A welding gun's moving arm swings 12° about this part at every weld. Measured from the gun's middle, two fixed side plates, 16 mm thick, have their inner faces at ±60 mm and reamed 25 mm holes. Between them, the arm's two levers, from ±40 to ±56 mm, carry plain bushes of 25.04 mm bore. At the drive's peak the arm loads the pivot with 13.6 kN, shared by both levers. It must not turn or wander in the side plates, and must come out for service from one side. It works in spatter and damp; 400 are wanted yearly.

The load bends the pin between lever and side plate. Each lever presses with 6.8 kN, 20 mm inside the middle of its plate: 136 Nm. On a 25 mm pin that is 136,000 / (π × 25³ / 32) = 89 MPa, so a solid C45 pin is ample.

Wear matters more than strength, because the bushes turn on the pin at every weld. It is turned, induction hardened and ground to 24.98 mm, which leaves 0.06 mm of play in the bushes.

Of the last 15 mm under the head, 11 mm are ground to 25.04 mm. They press into one side plate and stop the pin from turning, while the rest slides through freely. A square edge at their start, 0.03 mm proud of the shank, would shave the hole, so a 2 mm long taper leads up to them, from 24.98 to 25.04 mm. No grinding wheel reaches into a sharp corner under the head, so the wheel runs out there in a relief groove 2 mm wide and 0.3 mm deep.

A 36 mm head, 10 mm thick, stops it on that side. The shank ends flush with the far plate and has an M10 thread for a screw and a large washer. With these off, the pin is driven out toward its head.

The part in build123d (millimetres):

```python
"""Gun pivot."""

import math
from typing import NamedTuple
from build123d import *

LEAD_IN = 1
SEAT_PRESS = 0.04  # the pressed length under the head is ground so much over the hole's size
PITCH = {3: 0.5, 4: 0.7, 5: 0.8, 6: 1, 8: 1.25, 10: 1.5, 12: 1.75, 14: 1.5, 16: 2, 20: 1.5, 24: 3}
CLEARANCE = {3: 3.2, 4: 4.5, 5: 5.5, 6: 6.6, 8: 9, 10: 11, 12: 13.5, 16: 17.5}
HEAD = {3: 5.5, 4: 7, 5: 8.5, 6: 10, 8: 13, 10: 16, 12: 18, 16: 24}  # ISO 4762
WASHER = {6: (6.4, 12, 1.6), 8: (8.4, 18, 2), 16: (17, 30, 3)}  # ISO 7089; that for M8 is a conical spring washer DIN 6796, pressed flat


def facing(way, x=0, y=0, z=0):
    """The plane through a point that looks along "+X", "-Y" and so on. Its own x is X, or Y if it looks along X."""
    normal = [float(way[0] + "1") * (way[1] == k) for k in "XYZ"]
    return Plane((x, y, z), x_dir=(0, 1, 0) if way[1] == "X" else (1, 0, 0), z_dir=normal)


def outline(circles, inset=0):
    """The face inside a taut line round the circles (x, y, radius), anticlockwise; a negative radius is a hollow corner."""
    if len(circles) == 1:
        x, y, r = circles[0]
        return Face(Wire.make_circle(r - inset, Plane((x, y, 0))))
    corners = [(Vector(x, y), r - inset) for x, y, r in circles]
    normals, edges = [], []
    for (a, ra), (b, rb) in zip(corners, corners[1:] + corners[:1]):
        normals.append(math.atan2((b - a).Y, (b - a).X) - math.acos((ra - rb) / (b - a).length))
    way = lambda angle: Vector(math.cos(angle), math.sin(angle))
    for (a, ra), (b, rb), start, end in zip(corners, corners[1:] + corners[:1], normals[-1:] + normals, normals):
        turn = (end - start) % math.tau - math.tau * (ra < 0)
        if ra:
            edges.append(Edge.make_three_point_arc(*(a + way(start + turn * k / 2) * ra for k in range(3))))
        edges.append(Edge.make_line(a + way(end) * ra, b + way(end) * rb))
    return Face(Wire(edges))


def slab(plane, circles, low, high, inset=0):
    return Solid.extrude(plane.offset(low) * outline(circles, inset), plane.z_dir * (high - low))


def stepped(outside, inside=(), lead=LEAD_IN):
    """The half section of a turned piece, from steps (diameter, from, to), with a lead-in on each outer corner."""
    bore = [(d / 2, z) for d, a, b in inside for z in (a, b)] or [(0, outside[0][1]), (0, outside[-1][2])]
    corners = [(d / 2, z) for d, a, b in outside for z in (a, b)] + bore[::-1]
    section = []
    for before, here, after in zip(corners[-1:] + corners, corners, corners[1:] + corners[:1]):
        a, b = Vector(before) - Vector(here), Vector(after) - Vector(here)
        size = min(lead, a.length / 2.5, b.length / 2.5) if here[0] and b.cross(a).Z > 0 else 0
        section += [tuple(Vector(here) + v.normalized() * size)[:2] for v in (a, b)] if size else [here]
    return section


def half_section(points, plane=Plane.XZ):
    with BuildSketch(plane) as section:
        with BuildLine():
            Polyline(*points, close=True)
        make_face()
    return section.sketch


class Flat(NamedTuple):
    """A milled face or pocket: all inside the outline is taken away, for depth above the plane."""
    at: Plane
    circles: list
    depth: float


class Holes(NamedTuple):
    """Holes that enter at the plane. kind: drill, ream, spotface or tap; a blind tap's depth is its full thread."""
    at: Plane
    spots: list
    d: float
    depth: float
    kind: str = "drill"
    through: bool = False
    point: float = 140  # degrees; long and large drills have 118
    lead: float = 0  # the depth of a countersink at the mouth
    run_out: float = 3  # the pitches by which the drill passes a blind thread

    @property
    def drilled(self):
        return self.depth + (0 if self.through else {"tap": self.run_out * PITCH.get(self.d, 0), "ream": 2}.get(self.kind, 0))

    @property
    def pilot(self):
        return self.d - {"tap": PITCH.get(self.d, 0), "ream": 0.3}.get(self.kind, 0)


class Taper(NamedTuple):
    """A socket of 1:10 that enters at the plane, where it is d across."""
    at: Plane
    d: float
    depth: float

    def radius(self, depth):
        return (self.d - depth / 10) / 2


class Bolts(NamedTuple):
    """Socket screws across a joint face. The plane looks toward their heads, which bear at grip above it, or on a washer there."""
    at: Plane
    spots: list
    m: int
    length: int
    grip: float
    washers: bool = False

    @property
    def head(self):
        return self.grip + (WASHER[self.m][2] if self.washers else 0)

    def clear(self):
        return Holes(self.at.offset(self.grip), self.spots, CLEARANCE[self.m], self.grip, through=True)

    def sunk(self, depth):
        return Holes(self.at.offset(self.grip + depth), self.spots, HEAD[self.m] + 2, depth, "spotface")

    def tapped(self, through=0):
        return Holes(self.at, self.spots, self.m, through or self.length - self.head + 2 * PITCH[self.m], "tap", bool(through))

    def on(self, plane):
        return self._replace(at=plane)

    def moved(self, place):
        return self.on(Plane(place * self.at.location))

    def seen_from(self, place):
        return self.moved(place.inverse())

    def places(self, link):
        return [link * self.at.location * Pos(x, y, self.head) for x, y in self.spots]


def swept_round(*corners):
    return Solid.revolve(Face(Wire.make_polygon([(r, 0, z) for r, z in corners])), 360, Axis.Z)


def removed_by(cut):
    if isinstance(cut, Holes):
        r, tip = cut.d / 2, 0 if cut.through or cut.kind == "spotface" else cut.pilot / 2 * math.tan(math.radians(90 - (cut.point if cut.d < 20 else 118) / 2))
        floor = [(cut.pilot / 2, -cut.depth), (cut.pilot / 2, -cut.drilled)] if cut.drilled > cut.depth else []
        mouth = [(r + cut.lead, 0), (r, -cut.lead)] if cut.lead else [(r, 0)]
        hole = swept_round((0, 0), *mouth, (r, -cut.depth), *floor, (0, -cut.drilled - tip))
        return [hole.moved(cut.at.location * Pos(x, y)) for x, y in cut.spots]
    if isinstance(cut, Taper):
        return [cut.at * swept_round((0, 0), (cut.radius(0), 0), (cut.radius(cut.depth), -cut.depth), (0, -cut.depth))]
    if isinstance(cut, Flat):
        return [slab(cut.at, cut.circles, 0, cut.depth)]
    if cut.island and cut.fits:
        r = cut.island / 2
        return [cut.at * swept_round((r, 0), (cut.d / 2, 0), (cut.d / 2, cut.depth), (r - LEAD_IN, cut.depth), (r, cut.depth - LEAD_IN))]
    r, lead = cut.d / 2, [(cut.d / 2, cut.depth - LEAD_IN), (cut.d / 2 + LEAD_IN, cut.depth)]
    return [cut.at * swept_round((cut.island / 2, 0), (r, 0), *(lead if cut.fits else [(r, cut.depth)]), (cut.island / 2, cut.depth))]


def machine(cuts):
    """Takes the faces and seats, and then the holes, from the part that is being built."""
    for cut in cuts:
        if not isinstance(cut, Holes):
            add(removed_by(cut), mode=Mode.SUBTRACT)
    if holes := [hole for cut in cuts if isinstance(cut, Holes) for hole in removed_by(cut)]:
        add(holes, mode=Mode.SUBTRACT)


GUN_PLATE = 16
CHEEK_HALF = 60
PIVOT_D = 25


def through(spots, d, thickness, kind="drill"):
    return Holes(Plane.XY.offset(thickness), spots, d, thickness, kind, True)


PIVOT_HALF, PIVOT_WASHER = CHEEK_HALF + GUN_PLATE, (10.5, 30, 2.5)
PIVOT_JOURNALS = [(PIVOT_D - 0.02, -PIVOT_HALF, CHEEK_HALF + 1), (PIVOT_D + SEAT_PRESS, CHEEK_HALF + 3, PIVOT_HALF)]  # a taper leads from the shank to the pressed length
PIVOT_HEAD = (36, PIVOT_HALF, PIVOT_HALF + 10)
PIVOT_RELIEF = (PIVOT_D + SEAT_PRESS - 0.6, PIVOT_HALF - 2, PIVOT_HALF)  # the grinding wheel runs out in it
PIVOT_SHANK = (PIVOT_JOURNALS[0][0], -PIVOT_HALF, PIVOT_HALF)
PIVOT_SECTION = [
    corner
    for r, z in stepped([PIVOT_SHANK, PIVOT_HEAD])
    for corner in ([(d / 2, end) for d, *ends in PIVOT_JOURNALS for end in ends][1:] if (2 * r, z) == PIVOT_SHANK[::2] else [(r, z)])  # taper and pressed length, under the head
]
PIVOT_BOLT = Bolts(facing("-Z", z=-PIVOT_HALF), [(0, 0)], 10, 20, PIVOT_WASHER[2])
section = PIVOT_SECTION
cuts = [PIVOT_BOLT.tapped()]
grooves = [PIVOT_RELIEF]

with BuildPart() as piece:
    revolve(half_section(section), Axis.Z)
    for d, low, high in grooves:
        revolve(half_section(stepped([(d + 10, low, high)], [(d, low, high)], 0)), Axis.Z, mode=Mode.SUBTRACT)
    machine(cuts)

result = piece.part
```
